- Frame that holds a display flush in an outdoor inverter's door and keeps the door tight to IP65.
- Datum (mm): x right and y up from the frame's middle; depth from the door's outer face.
- Door: steel, 1.5 thick; window 170.6 × 150.6, corners R12.3. Behind it stand M4 studs at ±95/±50 with 5.5 collars. A sealing tape, 0.4 thick, lies between door and frame.
- In front: clear pane 136 × 98 × 1, centred at 0/13; keypad 136 × 24 × 1, centred at 0/−54, with a flat tail leaving backward from its middle. Both have R4 corners.
- Behind: LCD 121 × 76 × 5 on 0.4 tape, centred at 0/5, visible area 110 × 65.
- Circuit board, 12 V: 164 × 148, screwed at ±76/±62, clear of the LCD. Its four 3 mm lamps show at x ±15 and ±45, y 52.
- 50,000 a year.

Pane, keypad, LCD and board all need their own seats, at three depths, which one moulding gives. PC-ABS in V0 grade is chosen because a powered board sits right behind it.

The face fills the door's window with 0.3 mm of play. A 1.6 mm flange, 204 × 166 mm, lies behind the door and presses the tape. Its 6.5 mm holes clear the stud collars.

Pane and keypad lie in recesses 1 mm deep, so they end flush with the door. Where the face stands proud of them it is hollowed by 1 mm from behind. The wall is then 2.5 mm in both places, and the visible face doesn't sink as it cools.

Four bosses hold the board 7 mm behind the frame. LCD and tape take 5.4 mm of that, which leaves 1.6. The 2.4 mm screw holes are blind under 2 mm of skin, so they open no leak. The gate is on the flange's upper edge, where the door hides its mark.

The model, in FreeCAD:

```python
"""Display bezel. Its face lies on z = 0. It is hollowed from behind where the face stands proud of the recesses, so that its wall is even."""

import math

import FreeCAD as App
import Part
from FreeCAD import Vector


def row(middle, pitch, count):
    return [middle + pitch * (k - (count - 1) / 2) for k in range(count)]


def grid(across, up):
    return [(a, b) for b in up for a in across]


def grown(span, by):
    return span[0] - by, span[1] + by, span[2] - by, span[3] + by


DOOR_T = 1.5
BEZEL_T = 3.5
BEZEL_R = 12
TAPE_T = 0.4
RECESS, RECESS_R, RECESS_WALL, MOULD_ROOT_R = 1, 4, 1.5, 0.5
BEZEL, BEZEL_FLANGE = (-85, 85, -75, 75), (-102, 102, -83, 83)
DISPLAY_STUDS = grid(row(0, 190, 2), row(0, 100, 2))
STUD_HOLE = 6.5
PANE = (-68, 68, -36, 62)
KEYPAD = (-68, 68, -66, -42)
LCD = (-60.5, 60.5, -33, 43)
LCD_BORDER = 5.5
LAMPS = grid(row(0, 30, 4), [52])
KEYS = grid(row(0, 30, 4), [-54])
BEZEL_BOSS_D = 6
BEZEL_BOSS_H = 7
BEZEL_BOSSES = grid(row(0, 152, 2), row(0, 124, 2))


def edges_at(shape, z):
    """The edges whose centre is at height z."""
    return [e for e in shape.Edges if abs(e.CenterOfMass.z - z) < 1e-4]


def panel(span, radius, z, height):
    left, right, bottom, top = span
    box = Part.makeBox(right - left, top - bottom, height, Vector(left, bottom, z))
    return box.makeFillet(radius, edges_at(box, z + height / 2))


def discs(spots, d, z, height):
    return [Part.makeCylinder(d / 2, height, Vector(x, y, z)) for x, y in spots]


def tapered_discs(spots, d, z, height, taper):
    """Discs that narrow away from z, downwards if height is negative."""
    end_r = d / 2 - abs(height) * math.tan(math.radians(taper))
    return [Part.makeCone(d / 2, end_r, abs(height), Vector(x, y, z), Vector(0, 0, height)) for x, y in spots]


def slot(x, y, length, width, z, height):
    r = width / 2
    a = length / 2 - r
    wire = Part.Wire([
        Part.LineSegment(Vector(x - a, y - r, z), Vector(x + a, y - r, z)).toShape(),
        Part.Arc(Vector(x + a, y - r, z), Vector(x + a + r, y, z), Vector(x + a, y + r, z)).toShape(),
        Part.LineSegment(Vector(x + a, y + r, z), Vector(x - a, y + r, z)).toShape(),
        Part.Arc(Vector(x - a, y + r, z), Vector(x - a - r, y, z), Vector(x - a, y - r, z)).toShape(),
    ])
    return Part.Face(wire).extrude(Vector(0, 0, height))


def bezel_recesses(margin, z, height):
    return [panel(grown(span, margin), RECESS_R + margin, z, height) for span in (PANE, KEYPAD)]


hollow, flange = RECESS - BEZEL_T, -DOOR_T - TAPE_T

# flange and raised face
bezel = panel(BEZEL_FLANGE, BEZEL_R, -BEZEL_T, BEZEL_T + flange)
bezel = bezel.cut(discs(DISPLAY_STUDS, STUD_HOLE, -BEZEL_T, BEZEL_T + flange))
bezel = bezel.fuse(panel(BEZEL, BEZEL_R, flange, -flange)).removeSplitter()
root = [
    e for e in edges_at(bezel, flange)
    if abs(e.CenterOfMass.x) < BEZEL[1] + 0.01 and abs(e.CenterOfMass.y) < BEZEL[3] + 0.01
]
bezel = bezel.makeFillet(MOULD_ROOT_R, root)

# recesses in the face
for recess in bezel_recesses(MOULD_ROOT_R, -RECESS, RECESS):
    bezel = bezel.cut(recess.makeFillet(MOULD_ROOT_R, edges_at(recess, -RECESS)))

# hollow behind
cavity = panel(grown(BEZEL, -RECESS_WALL), BEZEL_R - RECESS_WALL, -BEZEL_T, RECESS)
cavity = cavity.cut(bezel_recesses(MOULD_ROOT_R + RECESS_WALL, -BEZEL_T, RECESS))
cavity = cavity.makeFillet(MOULD_ROOT_R, edges_at(cavity, hollow))
bezel = bezel.cut(cavity)

# windows
windows = [panel(grown(LCD, -LCD_BORDER), 1, -BEZEL_T, BEZEL_T)]
windows += discs(LAMPS, 4, -BEZEL_T, BEZEL_T)
windows.append(slot(0, KEYS[0][1], 14, 3, -BEZEL_T, BEZEL_T))  # for the keypad's tail
bezel = bezel.cut(windows)

# bosses
bosses = tapered_discs(BEZEL_BOSSES, BEZEL_BOSS_D, hollow, -BEZEL_BOSS_H - RECESS, 1)
bezel = bezel.fuse(bosses).removeSplitter()
root = [
    e for e in edges_at(bezel, hollow)
    if isinstance(e.Curve, Part.Circle) and abs(e.Curve.Radius - BEZEL_BOSS_D / 2) < 1e-4
]
bezel = bezel.makeFillet(MOULD_ROOT_R, root)

# screw holes in the bosses
for hole in tapered_discs(BEZEL_BOSSES, 2.4, -BEZEL_T - BEZEL_BOSS_H, BEZEL_BOSS_H + RECESS + MOULD_ROOT_R, 0.5):
    bezel = bezel.cut(hole.makeFillet(MOULD_ROOT_R, edges_at(hole, hollow + MOULD_ROOT_R)))

result = bezel
Part.show(result)
```
